Between the shoulder and elbow of a robot arm, one rigid link joins two housings whose port faces are 449 mm apart on one axis. From the shoulder face as datum, the lower port is a 128 mm bore, 13 mm deep, with ten radial M5 x 12 screws 6.5 mm inside it, and the upper is a 92 mm bore, 11 mm deep, with ten M4 x 12 screws 5.5 mm inside; the housings' necks are 140 and 102 mm across, cut back to 138 and 100 over the countersunk screws to seat 2 mm soft bands, and a 3 mm notch in each port, in line with the other and midway between two screws, sets the angle. The link bears 433 N m of bending at the shoulder axis, 95 mm below the datum, falling to 204 at the elbow axis 636 mm further on, a 6 mm cable with its plugs runs inside, people may touch it, and 50 are built a year.

The two ends differ in diameter, so a drawn tube would need welded adapters. One A356 sand casting round a core gives flare, taper and both spigots together, and only the spigots, their shoulders and their holes need machining.

Outside, it flares from 140 mm at the shoulder to about 115 mm within the first 100 mm, then tapers to 102 mm. It is as wide as the neck at each end, and only the soft bands over the screws stand out, by 1 mm.

The wall is 4 mm. At 170 mm up, where the flare ends, 338 N m on a 108.4 mm tube gives about 10 MPa, so strength is ample and the wall serves stiffness and sound casting.

The spigots are 127.9 and 91.9 mm across, 0.1 mm under their bores. Their walls thicken to 9 mm, so that the M5 screws get 7 mm of thread and the M4 screws 8. A 3 mm dowel hole in each matches the port's notch. The narrowest bore is 74 mm, wide enough for the cable's plugs.

The model, in CadQuery:

```python
"""Upper arm tube."""

import cadquery as cq

UPPER_ARM = 636
SHOULDER_PORT = (128, 13, 5, 10)  # bore, land, m, count
UPPER_PORT = (92, 11, 4, 10)
SPIGOT_WALL = 9
SPIGOT_PLAY = 0.1
CLOCK_D = 3
CLOCK_SUNK = 5
SHOULDER_Q = 95
ELBOW_Q = 92
UPPER_TUBE_L = UPPER_ARM - SHOULDER_Q - ELBOW_Q
TUBE_WALL = 4
UPPER_TUBE_ROWS = [(70, 0), (57.4, 100), (54.2, 170), (51, UPPER_TUBE_L)]  # radius, height: a flare, then a cone


def spaced(count, start=0):
    return [start + 360 * k / count for k in range(count)]


def spigot_clock(bore, z):
    """The dowel's hole in the spigot that enters this port."""
    r, core, depth = bore / 2, CLOCK_D / 2, CLOCK_SUNK + 1
    return (
        cq.Workplane("XY", origin=(0, 0, z))
        .polyline([(r, 0), (r, core), (r - depth, core), (r - depth - 0.6 * core, 0)])
        .close()
        .revolve(360, (0, 0), (1, 0))
    )


def spigot_screw(bore, m, z):
    return (
        cq.Workplane("YZ", origin=(bore / 2, 0, z))
        .circle(m / 2)
        .extrude(-(SPIGOT_WALL + 0.5))
    )


rows = UPPER_TUBE_ROWS
lower_bore, lower_land, lower_m, lower_count = SHOULDER_PORT
upper_bore, upper_land, upper_m, upper_count = UPPER_PORT

length, a, b = rows[-1][1], (lower_bore - SPIGOT_PLAY) / 2, (upper_bore - SPIGOT_PLAY) / 2
z0, z1 = 0.5 - lower_land, length + upper_land - 0.5
core_a, core_b = lower_bore / 2 - SPIGOT_WALL, upper_bore / 2 - SPIGOT_WALL

result = (
    cq.Workplane("XZ")
    .moveTo(a - 0.4, z0)
    .lineTo(a, z0 + 0.4)
    .lineTo(a, 0)
    .lineTo(*rows[0])
    .threePointArc(rows[1], rows[2])
    .lineTo(*rows[3])
    .lineTo(b, length)
    .lineTo(b, z1 - 0.4)
    .lineTo(b - 0.4, z1)
    # The cored inside, from the top down.
    .lineTo(core_b, z1)
    .lineTo(core_b, length - 4)
    .lineTo(rows[3][0] - TUBE_WALL, length - 20)
    .lineTo(rows[2][0] - TUBE_WALL, rows[2][1])
    .threePointArc((rows[1][0] - TUBE_WALL, rows[1][1]), (62.7, 20))
    .lineTo(core_a, 4)
    .lineTo(core_a, z0)
    .close()
    .revolve(360, (0, 0), (0, 1))
)

for bore, m, count, z in [
    (lower_bore, lower_m, lower_count, -lower_land / 2),
    (upper_bore, upper_m, upper_count, length + upper_land / 2),
]:
    screw = spigot_screw(bore, m, z)
    for angle in spaced(count, 180 / count):
        result = result.cut(screw.rotate((0, 0, 0), (0, 0, 1), angle))
    result = result.cut(spigot_clock(bore, z))
```
